A walking robot's thigh has two upright 3 mm walls with 51 mm between their inner faces. This piece joins them at the front and keeps them from sliding along each other, which they try to do with up to 80 N when the robot stands on one leg. Measure upwards from the lower screw hole in each wall. The walls have 2.7 mm clearance holes at 0 and 70 mm, and notches in their front edges, 8.1 mm long and 5.3 mm deep, at 11 and 81 mm. The holes' centres lie 2.65 mm in front of the notches' floors. The hip servo swings between the walls, above this piece: its end, 40 mm wide, sweeps a radius of 54 mm about an axis 131.9 mm up the line of the holes and 35.6 mm behind it. The notches are there to locate the piece before it is screwed. It should be light, since the leg swings at every step. Eight are needed a year.

The wall notches are 5.3 mm deep, so a 5 mm plate fits them with its rolled faces untouched. I mill it from 7075-T6, 51 mm wide and 103 mm tall.

Each edge has two tabs, 8 mm long, which reach 2.8 mm into the 3 mm wall and so stay below its outer face. Small round reliefs at their roots let the cutter finish the corners, so the plate's edge seats flat on the wall. If a single tab took the whole 80 N, the shear over 8 x 5 mm would be 2 MPa. The screws only have to pull the walls in: M2.5 threads, 7 mm deep, tapped into the edges at the wall's holes.

With so little stress, most of the middle can go. Four hexagons 12.5 mm across and two slanting slots lighten it. The upper edge dips in the middle, so that the hip servo's end passes 0.6 mm clear of it.

The part in CadQuery (millimetres):

```python
"""Thigh front. The origin is midway between the lower corners, 11 below the level of the lower screws; y runs up."""

import math
import cadquery as cq

THICK = 5
PITCH = 0.45
SCREW = 2.5
TAP_DEPTH, DRILL_DEPTH = 7, 8.5
FINE_R = 1.3
TAB = 8
TAB_L = 2.8
NOOK_R = 1.7
FRONT_HALF = 25.5
THIGH_FRONT_SCREWS = (11, 81)
THIGH_FRONT_TABS = (22, 92)


def polar(r, angle, centre=(0, 0)):
    return centre[0] + r * math.cos(math.radians(angle)), centre[1] + r * math.sin(math.radians(angle))


def heading(a, b):
    return math.degrees(math.atan2(b[1] - a[1], b[0] - a[0]))


def profile(corners, r=0):
    """A polygon with rounded corners: (x, y) takes the radius r, (x, y, radius) its own."""
    wp = cq.Workplane("XY")
    for i, b in enumerate(corners):
        before = heading(corners[i - 1], b)
        after = heading(b, corners[(i + 1) % len(corners)])
        turn = (after - before + 180) % 360 - 180
        radius = math.copysign(b[2] if len(b) > 2 else r, turn)
        half_turn = math.radians(turn / 2)
        trim = radius * math.tan(half_turn)
        start = polar(-trim, before, b)
        wp = wp.lineTo(*start) if i else wp.moveTo(*start)
        if radius:
            middle = polar(radius / math.cos(half_turn) - radius, before + turn / 2 + 90, b)
            wp = wp.threePointArc(middle, polar(trim, after, b))
    return wp.close()


slot = [(17, 19), (20.5, 19), (23, 50, 20), (23, 75), (20, 75), (12, 48, 20)]
outline = [(-FRONT_HALF, 0, 1), (-13, 0, 5), (0, 6, 20), (13, 0, 5), (FRONT_HALF, 0, 1), (FRONT_HALF, 104, 1), (0, 83, 24), (-FRONT_HALF, 104, 1)]

# Hexagonal windows, corners up
windows = (
    cq.Workplane(cq.Plane(origin=(0, 0, 0), xDir=(0, 1, 0), normal=(0, 0, 1)))
    .pushPoints([(21.5 + 19 * k, 0) for k in range(4)])
    .polygon(6, 2 * 12.5 / math.sqrt(3))
    .extrude(THICK)
    .edges("|Z")
    .fillet(FINE_R)
)
slots = profile(slot, FINE_R).extrude(THICK).mirror("YZ", union=True)
part = profile(outline).extrude(THICK).cut(windows).cut(slots)

# Tabs on the two side edges, with room for the cutter at their roots
nooks = (
    cq.Workplane("XY")
    .pushPoints([(side * FRONT_HALF, y + end * (TAB / 2 + NOOK_R)) for side in (-1, 1) for y in THIGH_FRONT_TABS for end in (-1, 1)])
    .circle(NOOK_R)
    .extrude(THICK)
)
part = part.cut(nooks)
for y in THIGH_FRONT_TABS:
    tab = profile([
        (FRONT_HALF, y - TAB / 2),
        (FRONT_HALF + TAB_L, y - TAB / 2, 1),
        (FRONT_HALF + TAB_L, y + TAB / 2, 1),
        (FRONT_HALF, y + TAB / 2),
    ]).extrude(THICK)
    part = part.union(tab.mirror("YZ", union=True))

# Blind tapped holes in the two side edges
for side in (-1, 1):
    for d, depth in ((SCREW, TAP_DEPTH), (SCREW - PITCH, DRILL_DEPTH)):
        taps = (
            cq.Workplane("YZ", origin=(side * FRONT_HALF, 0, THICK / 2))
            .pushPoints([(y, 0) for y in THIGH_FRONT_SCREWS])
            .circle(d / 2)
            .extrude(-side * depth)
        )
        part = part.cut(taps)

result = part
```
